Each jaw of a robot's forging tongs swings on one pin that passes right through the tong body. Measure from the pin's middle.

- Body: 20 mm reamed hole, from −103 to 103 mm. An M8 set screw meets the pin at its middle, square to it, and must stop it turning and sliding.
- Jaw: two dry-running bushes, 20 mm bore, bearing from about 104 to 120 mm on each side. They need 0.05 mm of play.
- Load 10.5 kN, shared by both ends; the jaw swings 6° each way at every grip.
- The pin is pushed in from one side, and has to come out again for new bushes.
- Scale and heat, no lubrication.
- 600 a year.

Dry bushes want a hard, smooth journal, and the rest of the pin only has to fit its hole. Hardened, ground 20 mm shafting gives both. It is sawn to 240 mm, so it ends level with the bushes.

The last 17 mm at each end is ground to 19.95 mm, which makes the bushes' play. The middle stays at 20 mm and fits the body closely. No step is larger than that, so the pin slides in and out from either side.

Each end carries 5.25 kN about 9 mm outside the body. That bends it with 47 N m, or some 61 MPa, low for this steel. The bushes bear about 17 MPa.

A flat, 10 mm wide and 1 mm deep, is milled across the middle. The set screw presses on it; its face stops the pin turning and its two shoulders stop it sliding. The screw also cannot raise a burr on the fitted diameter, which would jam the pin on its way out.

The part in CadQuery (millimetres):

```python
"""Pivot pin."""

import cadquery as cq

LEAD = 0.5
BUSH_PLAY = 0.05
EAR_BORE = 20  # shaft diameter
TONG_HALF = 103
PIVOT_D = EAR_BORE
PIVOT_HALF = 120
PIVOT_FLAT = 9
PIVOT_FLAT_WIDE = 10


def make_pivot_pin():
    # the ends run in the bushes, with play
    ends = (
        cq.Workplane("XY")
        .circle((PIVOT_D - BUSH_PLAY) / 2)
        .extrude(PIVOT_HALF, both=True)
        .faces("<Z or >Z")
        .edges()
        .chamfer(LEAD - BUSH_PLAY / 2)
    )
    middle = cq.Workplane("XY").circle(PIVOT_D / 2).extrude(TONG_HALF, both=True)
    flat = (
        cq.Workplane("XY")
        .box(2 * PIVOT_D, PIVOT_D, PIVOT_FLAT_WIDE)
        .translate((0, -PIVOT_FLAT - PIVOT_D / 2, 0))
    )
    return ends.union(middle).cut(flat)


result = make_pivot_pin()
```
